Two of these reach forward from an underwater crawler's main frame and carry its instrument rack. Distances run forward from the front face of the frame's post.

- Post: 40 mm square aluminium tube, upright. The rail stands on its face, on the same centre line.
- Front bar: 40 mm square aluminium tube running across, its centre line 324 mm ahead. It meets the rail in a corner.
- Side cheek: a plastic plate on the outboard faces of post and rail, reaching 160 mm ahead and held at 45 and 90 mm by metal sleeves 15.9 mm in diameter. M8 bolts from inboard draw each sleeve against the rail.
- Customers add instruments along the rail with M6 and M8 bolts.
- Load: rack and payload bend the rear end with 44 N m, downwards.
- Seawater to 300 m.
- 24 a year.

The rear end decides the section. A 40 × 4 mm square tube has a modulus of 6,298 mm³, so 44 N m gives 7 MPa. That is low even for 6061 softened by welding, and the tube matches its neighbours' faces. The rear end is cut square and welded all round to the post. The weld is dressed flush on the outboard side, where the cheek lies over it. The front is mitred at 45° to meet the bar, which makes the rail 344 mm long outboard and 304 mm inboard.

For the cheek's sleeves, the outboard wall has two 16.5 mm holes and the inboard wall two of 9 mm. A sleeve passes the first wall and seats on the second, so its bolt clamps one wall and cannot crush the tube.

Spare holes for instruments lie further forward: two of 9 mm across, two of 9 mm vertically and one of 6.6 mm. The vertical ones also drain the tube. It is sawn and drilled in a jig.

The two holes across lie at 195 and 217 mm, ahead of the cheek and clear of the vertical bolts. At 151 mm a hole would lie 9 mm behind the cheek's front edge, so no bolt could pass, and a bolt across at 173 mm would hit a bolt in the vertical hole at 168 mm.

The model, in FreeCAD:

```python
"""Front rail. Welded all round to the front post, where the rack and its payload bend it with 7 MPa.

X runs forward, and the post's front face is at x = 330. +Y, here called REAR, is outboard.
"""

import FreeCAD as App
import Part
from FreeCAD import Vector

UP = Vector(0, 0, 1)
REAR = Vector(0, 1, 0)
CLEAR = {2: 2.4, 3: 3.4, 4: 4.5, 5: 5.5, 6: 6.6, 8: 9, 10: 11}
TUBE, TUBE_WALL = 40, 4
HALF = TUBE / 2
HOOP_Y = 310
LOW_Z = 275
BUMPER_Y = -654
CRUSH_D, CRUSH_PLAY = {8: 12, 10: 16}, 0.5  # sleeves that keep M8 and M10 bolts from crushing the tubes
SPARE_FRONT_YS = {"small": -577, "top": (-498, -478), "side": (-547, -525)}  # those at the side lie ahead of the cheek, which ends at -490, and clear of the vertical bolts
CHEEK_BOLTS = [(-420, LOW_Z), (-375, LOW_Z)]


def drill(piece, points, d, depth, out=UP):
    """Holes into the piece, from a face that looks out."""
    return piece.cut([Part.makeCylinder(d / 2, depth, p, -out) for p in points])


def mitred_bar(start, end, half):
    """Square bar along X, cut at 45 degrees through (end, 0)."""
    outline = Part.makePolygon([
        Vector(start, -half, -half),
        Vector(end - half, -half, -half),
        Vector(end + half, half, -half),
        Vector(start, half, -half),
        Vector(start, -half, -half),
    ])
    return Part.Face(outline).extrude(Vector(0, 0, 2 * half))


def tube_length(start, end):
    """Square tube along X; its mitred end is longer on the +Y side."""
    return mitred_bar(start, end, HALF).cut(mitred_bar(start, end, HALF - TUBE_WALL))


def across_y(piece, xs, d):
    return drill(piece, [Vector(x, HALF, 0) for x in xs], d, TUBE, REAR)


def across_z(piece, xs, d):
    return drill(piece, [Vector(x, 0, HALF) for x in xs], d, TUBE)


def sleeved(piece, xs, bolt, out, sleeve):
    """Bolt holes whose sleeve goes in through the wall that looks out, and bears on the other."""
    mouths = [Vector(x, 0, 0) + out * HALF for x in xs]
    piece = drill(piece, mouths, CLEAR[bolt], TUBE, out)
    return drill(piece, mouths, sleeve + CRUSH_PLAY, TUBE_WALL, out)


part = tube_length(HOOP_Y + HALF, -BUMPER_Y)
part = sleeved(part, [-y for y, _ in CHEEK_BOLTS], 8, REAR, CRUSH_D[10])
part = across_y(part, [-y for y in SPARE_FRONT_YS["side"]], CLEAR[8])
part = across_z(part, [-y for y in SPARE_FRONT_YS["top"]], CLEAR[8])
part = across_z(part, [-SPARE_FRONT_YS["small"]], CLEAR[6])

result = part
Part.show(result)
```
